The open crate rack on a hospital cart stands on four posts, 40 mm square, each with an M8 thread 22 mm deep in its top end. At the front and at the rear, a rail has to tie a pair of posts together across the cart; their centres are 420 mm apart, and the rail may not stand out beyond their outer faces. Corner brackets with M6 screws brace the inner corners. The rear rail also carries an emergency stop box on two M6 screws 152 mm apart, and either may be asked to do so. No rails run lengthwise up here, so crates can be lifted out. People lean on the rack: fully loaded, the cart tips at about 430 N sideways, which the two rails share. Surfaces are wiped clean, indoors. 800 rails are needed a year.

Brackets and a stop box have to be fixed along the rail, which points to slotted profile: slot nuts then go anywhere without drilling. I take 6063-T6, extruded with an 8 mm slot in each face, sawn to 460 mm and anodised. The ends finish flush with the posts.

The rail is 40 mm wide like the posts but 60 mm high. A sideways push bends the corners between rail and posts in the upright plane, and the extra height stiffens the rail in just that direction.

Each end is held by one M8 screw from above. A 15 mm bore, 13 mm deep, lets the head down to the slot's floor, and a 9 mm hole runs on through the remaining 47 mm. An M8 x 65 screw then has 18 mm of thread in the post and leaves the top face clear.

CAD program (build123d, mm):

```python
"""Top rail. The origin is in its middle; z runs along the rail, across the cart, and y points up."""

from functools import cache
from build123d import *

SIDES = (1, -1)  # left, right
PY = (0, 1, 0)
PZ = (0, 0, 1)
RACK_X = 230
PROFILE = 40
TOP_RAIL_H = 60
POST_X = RACK_X - PROFILE / 2
SLOT = [(4.1, 0), (4.1, 2.5), (10, 2.5), (10, 8.4), (5.4, 13)]  # half of the 8 mm slot: across, deep
CORE_D = 6.8
ACCESS_D = 15


def at(point, z=PZ, x=None):
    """The place of a piece whose own z points along z."""
    return Plane(point, x_dir=x, z_dir=z).location


def outline(corners):
    """A polygon from (x, y) or (x, y, radius) corners."""
    with BuildSketch() as sketch:
        with BuildLine():
            Polyline(*[c[:2] for c in corners], close=True)
        make_face()
        for x, y, radius in (c for c in corners if len(c) == 3):
            fillet(sketch.vertices().sort_by_distance((x, y, 0))[0], radius)
    return sketch.sketch


def mirrored(half):
    return half + [(-c[0], *c[1:]) for c in reversed(half)]


@cache
def profile_section(high=PROFILE):
    """Slotted profile, 40 wide, with an 8 mm slot in each face."""
    x, y = PROFILE / 2, high / 2
    slot = outline(mirrored([(u, -deep) for u, deep in SLOT]))
    with BuildSketch() as section:
        RectangleRounded(PROFILE, high, 3)
        with Locations(Location((0, y), 0), Location((-x, 0), 90), Location((0, -y), 180), Location((x, 0), 270)):
            add(slot, mode=Mode.SUBTRACT)
        with GridLocations(30, y + 10, 2, 2):
            RectangleRounded(6, y - 14, 1, mode=Mode.SUBTRACT)
        if high > PROFILE:
            with GridLocations(0, 21, 1, 2):
                RectangleRounded(11, 7, 1, mode=Mode.SUBTRACT)
        Circle(CORE_D / 2, mode=Mode.SUBTRACT)
    return section.sketch


section = profile_section(TOP_RAIL_H)
with BuildPart() as rail:
    extrude(section, RACK_X, both=True)
    with Locations([at((0, TOP_RAIL_H / 2, a * POST_X), PY) for a in SIDES]):
        CounterBoreHole(4.5, ACCESS_D / 2, SLOT[-1][1])

result = rail.part
```
